Closes the underside of a robot's wrist and stops one of its hands. Datum: wrist axis, x toward the elbow, depths below the link's flat bottom plate.
- M3 threads in the link, behind the 4 mm plate: (-16.3, ±34.9) and (26, ±32.5).
- Plate screw heads to clear, 5.5 mm across, removable with the housing on: (-38.5, 0), (17, ±40.2).
- Inside: a gear's fixed foot, 62 across to depth 3, with screw heads on it to depth 6; a turning flange, 48 across, to depth 24; a motor at x = 62.4 ± 1.5, 42 across to depth 12.5 and 30 across to 24.5; its lead's outlet, which reaches 31 beyond the motor's axis toward the elbow, at y = 1 to 9 and depths 2.5 to 10.5; two 2 mm tubes passing beneath flange and motor from x = 90.5.
- The flange's 4 mm pin reaches radius 28 at depth 21. It must stop 170 degrees either way from +x, at 6.2 N m.
- Room: depth 37; radius 42.5 round the wrist; x up to 120.
- Clean room. 200 a year.

The contents ask for a pear-shaped tub. It is milled from a 6061 billet, outside first, then tumbled and anodised to a surface that wipes clean; 200 a year would hardly repay a casting die.

It is 30 deep with a 2 mm floor, so 3.5 mm remain under the motor for the 2 mm tubes. The wall thins to 2.5 at the end beyond the motor. Round the wrist it is 10.5, between radii 32 and 42.5, because screws and stop sit there.

The stop is a nose left standing opposite the elbow. It reaches in to radius 25, 1 mm short of the flange, and its flanks lie flat on the pin at 170 degrees. The pin presses with about 6.2 / 0.0265 = 234 N. Fillets of 3.5 mm join the nose to the wall.

Two screws sit in slots under a 3 mm lip; two long countersunk ones go through the full height. Open slots, 7 wide, leave the plate's own screws within reach.

The model, in build123d:

```python
"""Wrist housing. Its closed bottom lies at z = 0 and its rim, at z = 30, on the link's plate: the brief's depths are 30 - z."""

import math
from build123d import *

CLEARANCE = {2.5: 2.9, 3: 3.4, 4: 4.5, 5: 5.5, 6: 6.6}  # ISO 273, medium
SUNK_HEAD = 2.24  # ISO 10642, times the thread's size
UP = (0, 0, 1)
DOWN = (0, 0, -1)
HANGING = (Align.CENTER, Align.CENTER, Align.MAX)


def polar(r, angle, x=0, y=0):
    return x + r * math.cos(math.radians(angle)), y + r * math.sin(math.radians(angle))


def across_x(*points):
    return [(x, side * y) for x, y in points for side in (-1, 1)]


def flank(shape, x, inset=0):
    """The point beside x that lies inset from the straight side of a link (first radius, second radius, length)."""
    r0, r1, length = shape
    slope = (r0 - r1) / length
    return x, (r0 - inset - slope * x) / math.sqrt(1 - slope * slope)


LINK = 185  # between the axes, both links
WRIST_STOP = 170  # each hand's pin meets a nose here
RELIEF_W = 7  # slots for screw heads
UPPER_SHAPE = (42.5, 59, LINK)  # radius at the wrist and at the elbow, and length
UPPER_WALL = 8
RIM_R = UPPER_SHAPE[0] - UPPER_WALL / 2  # screws round the wrist
HOUSING_RELIEFS = [(-RIM_R, 0), *across_x(flank(UPPER_SHAPE, 17, UPPER_WALL / 2))]
HOUSING_SHAPE = (UPPER_SHAPE[0], 26, 74)  # this housing: radius at the wrist and at the far end, and length between their centres
HOUSING_H = 30
HOUSING_LIP = 3
HOUSING_ROOM = (32, 23.5, HOUSING_SHAPE[2])
HOUSING_FLOOR = 2
HOUSING_SCREWS = across_x(polar(RIM_R, 115))
HOUSING_LONG_SCREWS = across_x((26, 32.5))
WRIST_PIN = (4, 10, 4)  # a hand's stop pin: diameter, length, and how far it stands out
NOSE_GAP = 1
NOSE_R = 3.5
HOUSING_NOSE_H = 13
SHAFT_FLANGE = (48, 6)


def seats(points, level, way=UP):
    """Places on the face at level that looks along way; a point gives the other two coordinates in their order."""
    axis = [abs(v) for v in way].index(1)
    return [Plane((*p[:axis], level, *p[axis:]), z_dir=way).location for p in points]


def drill(places, d, depth):
    with Locations(*places):
        Cylinder(d / 2, depth, align=HANGING, mode=Mode.SUBTRACT)


def countersink(places, size, depth):
    drill(places, CLEARANCE[size], depth)
    with Locations(*places):
        Cone(size / 2, size * SUNK_HEAD / 2, size * (SUNK_HEAD - 1) / 2, align=HANGING, mode=Mode.SUBTRACT)


def cut(sketch, z0, z1):
    extrude(Pos(0, 0, z0) * sketch, z1 - z0, dir=UP, mode=Mode.SUBTRACT)


def corners(sketch, *points):
    return [sketch.vertices().sort_by_distance((x, y, 0))[0] for x, y in points]


def pear(r0, r1, length, x=0, inset=0, start=None, end=None):
    """The outline round two circles on the x axis, cut square at start or end."""
    r0, r1, slope = r0 - inset, r1 - inset, (r0 - r1) / length
    rise = math.sqrt(1 - slope * slope)
    a, b = across_x((x + r0 * slope, r0 * rise)), across_x((x + length + r1 * slope, r1 * rise))
    with BuildSketch() as outline:
        with BuildLine():
            ThreePointArc(a[1], (x - r0, 0), a[0])
            Line(a[0], b[0])
            ThreePointArc(b[0], (x + length + r1, 0), b[1])
            Line(b[1], a[1])
        make_face()
        if start is not None:
            split(bisect_by=Plane.YZ.offset(start), keep=Keep.TOP)
        if end is not None:
            split(bisect_by=Plane.YZ.offset(end), keep=Keep.BOTTOM)
    return outline.sketch


def reliefs(points, middle=0):
    """Slots for screw heads, open away from the x axis between 0 and middle."""
    with BuildSketch() as slots:
        for x, y in points:
            with Locations(Pos(x, y) * Rot(0, 0, math.degrees(math.atan2(y, x - min(max(x, 0), middle))))):
                SlotCenterPoint((RELIEF_W, 0), (0, 0), RELIEF_W)
    return slots.sketch


def with_nose(room, wall, tip):
    """A room round the wrist's axis less the stop nose on its -x side; the nose's flanks lie flat on a hand's pin."""
    slant = 180 - WRIST_STOP
    apex = -WRIST_PIN[0] / 2 / math.sin(math.radians(slant))
    half = [(-r, (r + apex) * math.tan(math.radians(slant))) for r in (tip, wall + 1)]
    with BuildSketch() as outline:
        add(room)
        Polygon(*half, *[(x, -y) for x, y in half[::-1]], align=None, mode=Mode.SUBTRACT)
        fillet(corners(outline, *across_x((-wall, half[1][1]))), NOSE_R)
    return outline.sketch


with BuildPart() as housing:
    extrude(pear(*HOUSING_SHAPE), HOUSING_H, dir=UP)
    cut(pear(*HOUSING_ROOM), HOUSING_NOSE_H, HOUSING_H)
    cut(with_nose(pear(*HOUSING_ROOM), HOUSING_ROOM[0], SHAFT_FLANGE[0] / 2 + NOSE_GAP), HOUSING_FLOOR, HOUSING_NOSE_H)
    cut(reliefs(HOUSING_RELIEFS, HOUSING_SHAPE[2]), 0, HOUSING_H)
    cut(reliefs(HOUSING_SCREWS), 0, HOUSING_H - HOUSING_LIP)
    drill(seats(HOUSING_SCREWS, HOUSING_H), CLEARANCE[3], HOUSING_LIP)
    countersink(seats(HOUSING_LONG_SCREWS, 0, DOWN), 3, HOUSING_H)

result = housing.part
```
